- Job: the main structure of a 33 g quadcopter, joining four motors, a flight board and three posts.
- Datum: midway between the motor axes, nose toward -y, millimetres.
- Motors at (±25, ±19): three M1.4 screws on a 6.6 circle, one of them toward the centre. The shaft ends 0.1 above the mounting face.
- Flight board: M1.4 screws at (±18.03, 0) and (0, ±18.03).
- Posts: M2 screws at (±7.3, -29) and (0, 22.5).
- A USB plug, 10.6 by 8.5, enters from below at (0, 1.2).
- A soft mount straddles the tail: 6.5 wide at y = 21.1, 5.4 at y = 22.5.
- Load: 30 N upward at the outer end of any arm, with no lasting bend.
- The motor bells are 10.5 across and should not strike a wall first.
- Dry outdoor use; 600 a year.

The knock decides this plate. Each arm tapers from 4.2 mm at the end of its root fillet to about 3.5 mm at the motor pad's fillet, as the bending moment falls. Where the root fillet ends, 30 N on a 23 mm lever bends a section of 4.2 by 1.8 mm: 690 × 6 / (4.2 × 1.8²) is about 300 MPa. The root itself, hollowed by the central window, carries more: about 350 MPa. 7075-T6 yields at 500; 6061, near 275, would stay bent.

A bumper beyond each motor pad reaches 6.4 mm from the axis, 1.15 mm past the bell. A 2.5 mm hole under each shaft gives its end more room than the bare 0.1 mm. The central window passes the USB plug with 0.9 mm to spare at its tightest corners, and further holes save mass.

The plate is drilled and routed from 1.8 mm sheet, then tumbled and anodised. No inside corner is tighter than 1.5 mm radius, so a 2.4 mm cutter does the whole outline. The arms are not separate, so one bent arm costs the plate.

The part in build123d (millimetres):

```python
"""Bottom plate."""

import math
from build123d import *

MOTOR_X, MOTOR_Y = 25, 19
ARM_LENGTH = math.hypot(MOTOR_X, MOTOR_Y)
POST_X, POST_FRONT, POST_REAR = 7.3, -29, 22.5
POSTS = [(-POST_X, POST_FRONT), (POST_X, POST_FRONT), (0, POST_REAR)]
BOARD_PATTERN = 25.5  # whoop board pattern, 25.5 x 25.5, turned 45 degrees
STUD_R = BOARD_PATTERN / math.sqrt(2)
STUDS = [(STUD_R, 0), (0, STUD_R), (-STUD_R, 0), (0, -STUD_R)]
ROTORS = {
    "rear right": (-1, 1, 1, 0, 5),
    "front right": (-1, -1, -1, 100, 14),
    "front left": (1, -1, 1, 82, 2),
    "rear left": (1, 1, -1, 3, 6),
}
M2_CLEAR = 2.1
M14_CLEAR = 1.5
BOTTOM_T = 1.8
ARM_W, ARM_ROOT_W = 2.8, 5.4  # at the motor's axis and at the middle of the frame
PAD_R, BUMPER_R, BUMPER_OUT = 5.4, 2.8, 3.6
EAR_R, LUG_R, NECK_W, ROOT_R = 2.2, 2.4, 10.6, 2.8
NECK_FRONT, NECK_REAR, KEEL_TIP_W, KEEL_END = -19, 16, 3.4, POST_REAR + 2.5
WINDOW = [(0, -11, 4), (9.6, -3, 3), (9.6, 3, 3), (0, 11, 4)]  # opening under the USB socket
NOSE_WINDOW = [(4.2, -28.2, 1.5), (5.4, -25.2, 1.5), (3, -20.4, 1.5)]  # opening under the camera
SHAFT_CLEAR = 2.5  # under each shaft, and for the lightening holes between the motor screws and under the board
VENT_R = 14.2
MOTOR_PCD = 6.6  # 08xx motor base, 3 x M1.4 on a 6.6 circle
FOOT_H = 2.6
DECK = FOOT_H + BOTTOM_T


def polar(radius, degrees):
    return radius * math.cos(math.radians(degrees)), radius * math.sin(math.radians(degrees))


def motor_place(name):
    """On the plate's upper face, its height counted from the floor under the aircraft's feet; +x points down the arm to the middle."""
    side, end = ROTORS[name][:2]
    return Location((side * MOTOR_X, end * MOTOR_Y, DECK), math.degrees(math.atan2(-end * MOTOR_Y, -side * MOTOR_X)))


MOTOR_HOLES = [polar(MOTOR_PCD / 2, angle) for angle in (0, 120, 240)]
PAD_VENTS = [(-x, y) for x, y in MOTOR_HOLES]


def outline(corners):
    """A face through corners (x, y, radius), counter-clockwise."""
    with BuildSketch(mode=Mode.PRIVATE) as sketch:
        Polygon(*[corner[:2] for corner in corners], align=None)
        for x, y, radius in corners:
            if radius:
                fillet(sketch.vertices().sort_by_distance((x, y, 0))[0], radius)
    return sketch.sketch_local


def both_sides(corners):
    """Corners of the +x half, from front to rear, completed by their mirror images."""
    return corners + [(-x, y, radius) for x, y, radius in reversed(corners) if x]


def blend(sketch, points, radius):
    """Rounds the corner nearest to each point."""
    for x, y in points:
        fillet(sketch.vertices().sort_by_distance((x, y, 0))[0], radius)


def on_arms(points):
    """Points of one motor pad, repeated on all four."""
    return [tuple((motor_place(name) * Pos(x, y)).position)[:2] for name in ROTORS for x, y in points]


def four_ways(points):
    return [(side * x, end * y) for x, y in points for side in (1, -1) for end in (1, -1)]


neck, arm_slope = NECK_W / 2, MOTOR_Y / MOTOR_X
arm_rise = ARM_ROOT_W / 2 * ARM_LENGTH / MOTOR_X
keel = both_sides([(POST_X + EAR_R, POST_FRONT - EAR_R, EAR_R), (POST_X + EAR_R, POST_FRONT + 2, 3), (neck, NECK_FRONT, 8),
                   (neck, NECK_REAR, 8), (KEEL_TIP_W / 2, KEEL_END, 2)])
arm = [(0, -ARM_W / 2), (ARM_LENGTH, -ARM_ROOT_W / 2), (ARM_LENGTH, ARM_ROOT_W / 2), (0, ARM_W / 2)]
roots = [(neck, neck * arm_slope + arm_rise), ((LUG_R + arm_rise) / arm_slope, LUG_R)]
pads = [Pos(0, 0, -DECK) * motor_place(name) for name in ROTORS]
with BuildPart() as plate:
    with BuildSketch() as plan:
        add(outline(keel))
        SlotCenterToCenter(2 * STUD_R, 2 * LUG_R)
        with Locations(*pads):
            Polygon(*arm, align=None)
            Circle(PAD_R)
            with Locations((-BUMPER_OUT, 0)):
                Circle(BUMPER_R)
        blend(plan, on_arms([(PAD_R, ARM_W / 2), (PAD_R, -ARM_W / 2)]), 6)
        blend(plan, on_arms([(-PAD_R, BUMPER_R), (-PAD_R, -BUMPER_R)]), 2)
        blend(plan, four_ways(roots), ROOT_R)
        add(outline(both_sides(WINDOW)), mode=Mode.SUBTRACT)
        add(outline(both_sides(NOSE_WINDOW)), mode=Mode.SUBTRACT)
    extrude(amount=BOTTOM_T)
    with Locations(*POSTS):
        Hole(M2_CLEAR / 2)
    with Locations(*STUDS, *on_arms(MOTOR_HOLES)):
        Hole(M14_CLEAR / 2)
    with Locations(*on_arms([(0, 0), *PAD_VENTS]), *PolarLocations(VENT_R, len(STUDS))):
        Hole(SHAFT_CLEAR / 2)

result = plate.part
```
